- Front of the hold-down that presses the sheet onto a shear's table. It stiffens the hold-down against twisting and keeps the operator's hands back.
- Zero is the cutting line at table height: y to the rear, z up, hold-down raised.
- It joins an upright steel plate, 15 mm thick, whose front face lies at y -47 and runs from z 20 to z 125.
- Below is the pressing foot: y -78 to -8, top at z 20, with a 6 mm gap under it. On top, a sight guard starts at z 125.
- Two springs pull down at y -72, 1085 mm to either side of the middle, with about 2.25 kN each. The foot's middle is at y -43.
- Guide blocks begin 1025 mm from the middle. Separate caps close the nose's ends.
- 60 a year. The hold-down drops up to 5.3 mm at every stroke, in a dusty workshop.

The springs pull 29 mm in front of the foot's middle, so they twist the hold-down. A flat plate resists that poorly: 105 x 15³ / 3 = 0.12 million mm⁴. The nose closes it to a tube around about 6,800 mm²: 4 x 6,800² / 85 = 2.2 million, about 18 times as much.

A 3 mm sheet of S235 does this with two bends. It is laser cut, bent and welded to the plate by both long edges. The press brake needs a gooseneck punch for them, but no die has to be paid for by 60 pieces. The nose must be welded on before the foot, which is then welded from behind. With the foot in place, the gap under the nose is 3 mm at the plate and 14 mm at the foot's front edge, too tight for a torch to reach the lower edge.

The front stands at y -145, from z 60 to z 90, and stops a hand that comes in at that height. From there one face slopes up to z 123 and the other down to z 23. The nose is 1890 mm long and ends well clear of the guide blocks.

The model, in OpenSCAD:

```openscad
// Hold-down nose. It stiffens the hold-down and keeps hands away from the gap.

$fn = 96;

HOLD_Y = [-47, -32];
NOSE_HALF = 945;
NOSE_T = 3;
NOSE = [[HOLD_Y[0] - 1, 123], [-145, 90], [-145, 60], [HOLD_Y[0] - 1.1, 23]];

function unit(angle) = [cos(angle), sin(angle)];

// Direction of the normal to the right of the leg from a to b.
function normal_angle(a, b) = atan2(b.y - a.y, b.x - a.x) - 90;

// One face of a sheet with left-hand bends: depth below the line, bends of the given outer radius.
function face(line, depth, radius) =
    let (
        last = len(line) - 1,
        angles = [for (k = [0 : last - 1]) normal_angle(line[k], line[k + 1])],
        steps = $fn / 4
    )
    concat(
        [line[0] - depth * unit(angles[0])],
        [
            for (k = [1 : last - 1])
                let (
                    before = unit(angles[k - 1]),
                    after = unit(angles[k]),
                    centre = line[k] - radius * (before + after) / (1 + before * after)
                )
                for (i = [0 : steps])
                    centre + (radius - depth)
                        * unit(angles[k - 1] + (angles[k] - angles[k - 1]) * i / steps)
        ],
        [line[last] - depth * unit(angles[last - 1])]
    );

function reversed(points) = [for (i = [len(points) - 1 : -1 : 0]) points[i]];

// The section of a bent sheet: one face follows line, and the metal lies to its left.
module bent(line, t, radius) {
    polygon(concat(
        face(line, 0, radius + t),
        reversed(face(line, t, radius + t))
    ));
}

// Extrudes a section drawn in (y, z).
module along_x(length) {
    rotate([90, 0, 90])
        linear_extrude(height = length, center = true)
            children();
}

along_x(2 * NOSE_HALF)
    bent(NOSE, NOSE_T, NOSE_T);
```
